Each track of a small carrier has a side beam, and this level plate is its top. Datum: x outward from the track's centreline, y from the body's front, z from the plate's top.

- Below: two upright 6 mm plates, inner faces x ±42, y 0 to 727.
- 50 mm cross members, tops at z 0, end at x -48, at y 217 and 583.
- Body wall on top, x -86 to -83; behind y 645 the body drops past the plate.
- 110 mm top roller, 80 wide: y 335, axis z 52.
- Tension tube, 60 wide, on top up to y 192. Behind it, on an axis at z 20, a locknut up to y 226 and the tension screw's head, y 247 to 257, need a 24 mm spanner from the outer side; a roller under the plate bars the way from below. The head backs off toward the top roller to slacken the track.
- Sprocket, radius 98: y 784, z 24.
- Track 155 wide.
- Carries 3.7 kN; kerbs put 6 kN on an idler at y -169. Mud, water. 600 a year.

Nearly everything on this beam is welded to the plate, so it is 6 mm S235, laser-cut with room for its neighbours in its outline.

It runs from x -100 to 77.5, the track's outer edge. The inner side reaches 14 mm past the wall. From y 642 it steps back to x -83, where the body drops past it. Two notches 51 mm wide let the cross members reach the upright plate at x -48.

The top roller's lowest point is 52 - 55 = -3 mm, inside the plate's thickness, so a window of 84 x 50 mm clears it. A second window, 64 x 98 mm from y 201, makes room for the spanner's jaws: about 52 mm wide, on an axis 20 mm up, they reach 52 / 2 - 20 = 6 mm below the plate's top. It runs 42 mm past the screw's head, which backs off that way. A notch 84 mm wide and 100 long at the rear makes room for the sprocket.

Water would stay in the lap under the tension tube; a slot of 162 x 36 mm drains it and still leaves the tube's edges on the plate.

The part in build123d (millimetres):

```python
"""Beam plate. Here y 0 lies 317 behind the body's front, and z 0 is the plate's underside; its top is at z 6."""

from build123d import *

PLATE = 6
BODY_HALF = 232
BODY_FRONT = -317
BELLY_Y = 330
CROSS = (50, 50, 3, 6)
CROSS_Y = (-100, 266)
TRACK_X = 315
TRACK_W = 155
BEAM_REAR = 410
BEAM_IN = 215
BEAM_GAP = 84
BEAM_NOTCH_Y, BEAM_WINDOW = 310, 50
SPANNER_WINDOW = (64, -116, -18)  # width, from, to: room for the jaws of a 24 mm spanner
TOP_ROLLER_Y = 18
TUBE = (60, 40, 4, 8)
TUBE_REAR = -125
CROSS_L = 2 * (TRACK_X - BEAM_GAP / 2 - PLATE)

inner, wall, outer = BEAM_IN - TRACK_X, BODY_HALF - TRACK_X, TRACK_W / 2
with BuildPart() as plate:
    with BuildSketch() as outline:
        Polygon((inner, BODY_FRONT), (outer, BODY_FRONT), (outer, BEAM_REAR), (wall, BEAM_REAR),
                (wall, BELLY_Y - 5), (inner, BELLY_Y - 5), align=None)
        fillet(outline.vertices().group_by(Axis.X)[-1], 5)
        with Locations((0, BEAM_REAR)):  # room for the sprocket
            RectangleRounded(BEAM_GAP, 2 * (BEAM_REAR - BEAM_NOTCH_Y), 8, mode=Mode.SUBTRACT)
        with Locations((0, TOP_ROLLER_Y)):  # the top roller dips into the plate
            RectangleRounded(BEAM_GAP, BEAM_WINDOW, 3, mode=Mode.SUBTRACT)
        width, start, end = SPANNER_WINDOW
        with Locations((0, (start + end) / 2)):  # under the tension screw
            RectangleRounded(width, end - start, 3, mode=Mode.SUBTRACT)
        with Locations((0, (BODY_FRONT + TUBE_REAR) / 2)):  # drains the lap under the tension tube
            SlotOverall(TUBE_REAR - BODY_FRONT - 30, TUBE[0] - 3 * TUBE[3], rotation=90, mode=Mode.SUBTRACT)
        with Locations(*[(CROSS_L / 2 - TRACK_X, y) for y in CROSS_Y]):
            Rectangle(TRACK_W, CROSS[0] + 1, align=(Align.MAX, Align.CENTER), mode=Mode.SUBTRACT)
    extrude(amount=PLATE)

result = plate.part
```
